- The part carries air between two bellows over the first bone of a finger, and passes their forces to a steel clip.
- The clip has two closed eyes, 27 mm apart between centres and 1 mm thick. Their holes are 13.8 mm in diameter, with a flat 6.35 mm below the axis.
- The part is pushed in lengthwise through both eyes. It must not turn, or it would twist the bellows.
- Each bellows has a soft collar that starts 0.4 mm outside the centre of its eye. The collar's bore is 10.8 mm up to 2 mm from that centre, then 11.8 mm. The folds need the space beyond 5 mm.
- Pressure is −60 to +105 kPa. Each bellows pushes with up to 25 N.
- A worn bellows is replaced by hand, without glue or tools.
- The passage must not throttle a supply tube of 4 mm bore.
- Yearly need: 60,000.

The end that goes in first has to pass both 13.8 mm holes, so the tube can't have a fixed shoulder outside each eye. The bellows' own collars lock it once they are on.

Both ends are the same. A 13.6 mm land sits in the eye with 0.2 mm of play, and a flat 6.25 mm below the axis stops it turning. Outside the land is an 11.4 mm groove, then a barb of 12.4 mm. Both are 0.6 mm over the collar's bore, so the collar grips and seals, yet peels off. The spigot ends 3.8 mm from the eye, clear of the folds.

Between the lands the tube drops to 10.8 mm, which leaves an even wall of about 1.6 mm. I mould it in PP, with a core pin from each end; the bore tapers from 7.8 mm at the mouths to 7.4 mm in the middle so that both pins draw. That is over three times the area of the supply tube.

CAD program (FreeCAD, mm):

```python
"""Long link."""

import FreeCAD as App
import Part
from FreeCAD import Vector

CLIP_T = 1.0
CLIP_HOLE = 13.8
EYE_FLAT = 0.55      # at the bottom of each eye and under each link: no link turns and winds up its bellows
LAND_D, LIP, EYE_FACE = CLIP_HOLE - 0.2, 2, CLIP_T / 2 - 0.1      # a link slides through its closed eyes; the soft collars press on their outer faces
SPIGOT_GROOVE, SPIGOT_BARB, SPIGOT_TIP = 11.4, 12.4, 10.6
SPIGOT_BACK, SPIGOT_CREST, SPIGOT_END = 2, 2.4, 3.8
SPAN = {"Long": 27, "Short": 21, "Stub": 12, "Single": 6.5}     # from one bellows to the next
LINK_D = 10.8
LINK_BORE = 7.8
LINK_WAIST = 7.4


def turned(profile):
    """A solid of revolution about X from (x, diameter) corners."""
    points = [Vector(x, d / 2, 0) for x, d in profile]
    face = Part.Face(Part.makePolygon(points + points[:1]))
    return face.revolve(Vector(0, 0, 0), Vector(1, 0, 0), 360)


def ended(corners, eye, sign=1):
    """Corners given from a clip's eye toward the bellows, for an eye at that x and a bellows on that side."""
    return [(eye + sign * x, d) for x, d in corners]


SPIGOT_NOSE = [(SPIGOT_BACK, SPIGOT_BARB), (SPIGOT_CREST, SPIGOT_BARB), (SPIGOT_END, SPIGOT_TIP), (SPIGOT_END, LINK_BORE)]
SPIGOT = [(EYE_FACE - 0.2, LAND_D), (EYE_FACE, LAND_D - 0.4), (EYE_FACE, SPIGOT_GROOVE), (SPIGOT_BACK, SPIGOT_GROOVE), *SPIGOT_NOSE]
LINK_END = [(-LIP, LAND_D - 0.6), (-LIP + 0.3, LAND_D), *SPIGOT]


def flatted(profile):
    body = turned(profile)
    box = body.BoundBox
    below = Part.makeBox(box.XLength + 2, 2 * LAND_D, LAND_D,
                         Vector(box.XMin - 1, -LAND_D, EYE_FLAT - LAND_D / 2 - LAND_D))
    return body.cut(below)


span = SPAN["Long"]

lip = -LIP - 0.2
end = [(lip, LINK_D), *LINK_END]

result = flatted([*ended(end, 0, -1)[::-1], *ended(end, span), (span / 2, LINK_WAIST)])
Part.show(result)
```
